- Closes the back of a robot's base and carries its controls. Coordinates as seen from behind: u from the centre line, z above the floor.
- Opening to fill: u ±150, z 115 to 390, flush with the painted shell around it.
- Fixing: M4 at (±125, 131) into the chassis and (±125, 371) into the deck; it ties the two together.
- Emergency stop in a welded-in round cup, 64.4 outside, at (-75, 193); 150 N push.
- Snap-in switch, 52 × 30, at (0, 205). Reset button, 16, at (76, 197). Charge socket, 12, at (112, 197). Snap-in range sensor, 20 × 7, at (0, 162).
- A charging plate outside, screwed on with M4 at (±50, 124) and (±50, 146). Its nuts and terminals reach inward at u ±26, z 120 to 147.
- Warm air from the electronics leaves between z 270 and 290.
- Wiped with disinfectant; 120 needed yearly.

I make it a flat sheet, laser-cut, with no flanges: the chassis and deck behind it already offer nuts in the right plane. It is 2 mm DC01, because it does more than cover. Through its four corner screws it ties the deck to the chassis, and it takes the push on the stop.

It measures 298.4 × 275 mm, which leaves 0.8 mm at each side for paint and a welded shell. The corner holes are 5.5 mm for M4, for the same reason.

The stop's hole is 64.6 mm, a 0.1 mm gap round the cup for the weld. Switch and sensor windows are 0.2 mm over size so that the catches snap behind the sheet.

From the lower edge a notch 64 mm wide runs up to z = 150. It clears the charging plate's live nuts, and the plate itself covers it. Air leaves by 30 upright slots, 2 × 10 mm, too narrow for a finger.

CAD program (CadQuery, mm):

```python
"""Rear panel. As seen from behind; z = 0 is its outer face, y the height above the floor."""

import cadquery as cq

SHELL_T = 1.2
SEAM = 0.1
SKIRT_Z = 115
DECK_Z = 390
RETURN_X = 150  # the shell's walls end this far from the centre line
PANEL_T, PANEL_GAP = 2, 0.8
PANEL_SCREW_X, PANEL_SCREW_ZS = 125, (131, 371)
STOP_AT, SWITCH_AT, RESET_AT, SOCKET_AT = (75, 193), (0, 205), (-76, 197), (-112, 197)  # x, z; as seen from behind, this x counts to the left, against u
WELL_D = 62
RANGER_Z = 162
RANGER_BODY = (20, 7, 12)
SWITCH_W = 60
SWITCH_H = 38
SWITCH_RIM = 4
BUTTON_D = 16
SOCKET_D = 12
GRILLE_Z, GRILLE_PITCH, GRILLE_SLOTS, GRILLE_SLOT = 281, 6, 30, (10, 2)
DOCK_SCREWS = [(x, z) for x in (-50, 50) for z in (124, 146)]
CONTACT_W = 64
CONTACT_ZS = (124, 142)
M4 = 4.5
WIDE = 1  # more, where a screw joins bent or welded pieces


def pair(x, y):
    return [(-x, y), (x, y)]


PANEL_SCREWS = [p for z in PANEL_SCREW_ZS for p in pair(PANEL_SCREW_X, z)]

panel = (
    cq.Workplane("XY")
    .box(2 * (RETURN_X - PANEL_GAP), DECK_Z - SKIRT_Z, PANEL_T)
    .edges("|Z")
    .fillet(1)
    .translate((0, (SKIRT_Z + DECK_Z) / 2, -PANEL_T / 2))
)

# room for the contacts' nuts
notch = (
    cq.Workplane("XY")
    .box(CONTACT_W, 2 * (CONTACT_ZS[1] + 8 - SKIRT_Z), 3 * PANEL_T)
    .edges("|Z")
    .fillet(4)
    .translate((0, SKIRT_Z, 0))
)
panel = panel.cut(notch)

for places, d in ((PANEL_SCREWS, M4 + WIDE), (DOCK_SCREWS, M4)):
    panel = panel.pushPoints(places).circle(d / 2).cutBlind(-PANEL_T)
for (x, z), d in ((STOP_AT, WELL_D + 2 * (SHELL_T + SEAM)), (RESET_AT, BUTTON_D + 0.2), (SOCKET_AT, SOCKET_D + 0.2)):
    panel = panel.pushPoints([(-x, z)]).circle(d / 2).cutBlind(-PANEL_T)

panel = (
    panel.pushPoints([SWITCH_AT])
    .rect(SWITCH_W - 2 * SWITCH_RIM + 0.2, SWITCH_H - 2 * SWITCH_RIM + 0.2)
    .cutBlind(-PANEL_T)
    .pushPoints([(0, RANGER_Z)])
    .rect(RANGER_BODY[0] + 0.2, RANGER_BODY[1] + 0.2)
    .cutBlind(-PANEL_T)
    .center(0, GRILLE_Z)
    .rarray(GRILLE_PITCH, 1, GRILLE_SLOTS, 1)
    .slot2D(*GRILLE_SLOT, angle=90)
    .cutBlind(-PANEL_T)
)

result = panel
```
